The fixed half of a tube furnace needs a roof that closes its housing, helps hang it on a column and lets cooling air out. From the tube's axis and the roof's outer face (y rearward, z down), the housing spans x ±135 and y 4 to 130 mm, with 20 mm rear bevels; its wall begins at z 37, the 227 mm wide heater opening at z 26.5, M4-tapped posts end inside at x ±126, y 17 and 100, M6 column bolts sit at x ±38, z 18, heater lugs at x ±102, y 7.5, and a half-round tube liner, 71 mm wide, is centred at y 7. A load of 150 N on the open door, 375 mm ahead of the column, pulls these bolts with 150 x 375 / 300 = 190 N, the furnace's weight adds about 90 N, and some 6 l/s of air must leave; 150 a year.

The roof must pass a pull of about 280 N from two bolts into a thin housing, so I make it a tray: 1.5 mm DC01, laser-cut, with six walls folded up and welded at the corners, then powder coated. The closed corners let the rear wall hand its load to the sides.

The walls are 36 mm high, which leaves a 1 mm seam to the housing wall and puts the bolts at half height. Sheet of 1.5 mm would hold only one and a half turns of M6, so the bolt holes are 8.7 mm wide and take threaded inserts. In front the wall drops to 26.5 mm over 227 mm, clear of the heater, and a notch takes the tube's liner.

Warm air leaves by ten roof slots of 50 x 4 mm and 48 small holes in front. Together they open about 2,600 mm², so 6 l/s passes at 2.3 m/s, and none of them admits a finger.

The model, in CadQuery:

```python
"""Body top cap."""

from math import tan
import cadquery as cq

SHEET = 1.5  # painted steel; every inner bend radius is one thickness
RELIEF_GAP = 0.8  # a bend ends so far from the corner of a tray
CLEAR = {3: 3.4, 4: 4.5, 5: 5.5, 6: 6.6}
CLINCH = {3: (4.2, 6.3, 1.5), 4: (5.4, 7.9, 2), 6: (8.7, 11, 4)}  # hole, body, height
BASE_REAR = 130
HALF_W, HALF_H, FACE, BACK, BEVEL = 270, 336, 4, BASE_REAR, 20
SIDE = HALF_W / 2
END = HALF_H / 2
CAP_H = 36
CAP_BROW = 26.5
WINDOW = 113.5
WINDOW_R = 4
HALF_LINE = [(SIDE, FACE), (SIDE, BACK - BEVEL), (SIDE - BEVEL, BACK), (BEVEL - SIDE, BACK), (-SIDE, BACK - BEVEL), (-SIDE, FACE)]
NOTCH_R = 34
NOTCH_Y = FACE + 2 * SHEET
VENT_D, BROW_VENT_D = 3.5, 4.2
BROW_COLUMNS, BROW_ROWS = [43 + 8 * i for i in range(9)], (8.5, 16)
BROW_VENTS = [(s * x, z) for s in (-1, 1) for x in BROW_COLUMNS for z in BROW_ROWS]
CORNER_VENTS = [(s * x, z) for s in (-1, 1) for x in (119, 126) for z in (8.5, 15, 21.5)]
ROOF_SLOT, ROOF_SLOTS = (50, 4), [(s * (60 + 10 * i), 80) for s in (-1, 1) for i in range(5)]
POST = (15, 15, HALF_H - 2 * SHEET)
POST_X = SIDE - SHEET - POST[0] / 2
FRONT_POST_Y = 17
BODY_POST_Y = 100
FRONT_POSTS = [(POST_X, FRONT_POST_Y), (-POST_X, FRONT_POST_Y)]
BODY_POSTS = [(POST_X, BODY_POST_Y), (-POST_X, BODY_POST_Y)]
BODY_BOLTS = [(x, z) for x in (-38, 38) for z in (-150, 150)]


def at_y(y):
    return cq.Workplane("XZ", origin=(0, y, 0))


def tray(line, depth, t):
    """A plate on z = 0 to t with a wall folded up along each side of an anticlockwise outline.
    Neighbouring walls meet at their inner edges."""
    # The corners are TIG welded and dressed; they are drawn as folded, without the bead
    corners = [cq.Vector(x, y, 0) for x, y in line]
    ways = [(b - a).normalized() for a, b in zip(corners, corners[1:] + corners[:1])]
    bends = [c + (ways[k] - ways[k - 1]) * (2 * t / ways[k - 1].cross(ways[k]).z) for k, c in enumerate(corners)]
    past = [t * tan(ways[k - 1].getAngle(ways[k]) / 2) - 0.2 for k in range(len(line))]
    body = cq.Workplane("XY").polyline([(p.x, p.y) for p in bends]).close().extrude(t)
    for k, way in enumerate(ways):
        n = (k + 1) % len(line)
        length = (bends[n] - bends[k]).Length
        # x along the bend, y up, z outward
        edge = cq.Plane(origin=bends[k], xDir=way, normal=way.cross(cq.Vector(0, 0, 1)))
        bend = (
            cq.Workplane(edge)
            .moveTo(length / 2, t / 2)
            .rect(length - 2 * RELIEF_GAP, t)
            .revolve(90, (0, 2 * t, 0), (-1, 2 * t, 0))
        )
        wall = (
            cq.Workplane(edge)
            .workplane(offset=t)
            .moveTo((length + past[n] - past[k]) / 2, depth / 2 + t)
            .rect(length + past[k] + past[n], depth - 2 * t)
            .extrude(t)
        )
        body = body.union(bend).union(wall)
    return body


def cap_tray():
    """An end cap on its back: z = 0 is its outer face."""
    window = (
        cq.Workplane("XY")
        .box(2 * WINDOW, 8, CAP_H)
        .edges("|Y")
        .fillet(WINDOW_R)
        .translate((0, FACE, CAP_BROW + CAP_H / 2))
    )
    notch = cq.Workplane("XY").moveTo(0, NOTCH_Y).circle(NOTCH_R + SHEET).extrude(CAP_H)
    mouth = cq.Workplane("XY").moveTo(0, NOTCH_Y / 2).rect(2 * (NOTCH_R + SHEET), NOTCH_Y).extrude(CAP_H)
    return tray(HALF_LINE, CAP_H, SHEET).cut(window).cut(notch).cut(mouth)


def body_cap():
    brow_vents = at_y(FACE).pushPoints(BROW_VENTS).circle(BROW_VENT_D / 2).extrude(2, both=True)
    corner_vents = at_y(FACE).pushPoints(CORNER_VENTS).circle(VENT_D / 2).extrude(2, both=True)
    post_holes = cq.Workplane("XY").pushPoints(FRONT_POSTS + BODY_POSTS).circle(CLEAR[4] / 2).extrude(2, both=True)
    bolt_holes = (
        at_y(BACK)
        .pushPoints([(x, END - z) for x, z in BODY_BOLTS if z > 0])
        .circle(CLINCH[6][0] / 2)
        .extrude(4, both=True)
    )
    return cap_tray().cut(brow_vents).cut(corner_vents).cut(post_holes).cut(bolt_holes)


roof_slots = cq.Workplane("XY").pushPoints(ROOF_SLOTS).slot2D(*ROOF_SLOT, 90).extrude(4, both=True)

result = body_cap().cut(roof_slots)
```
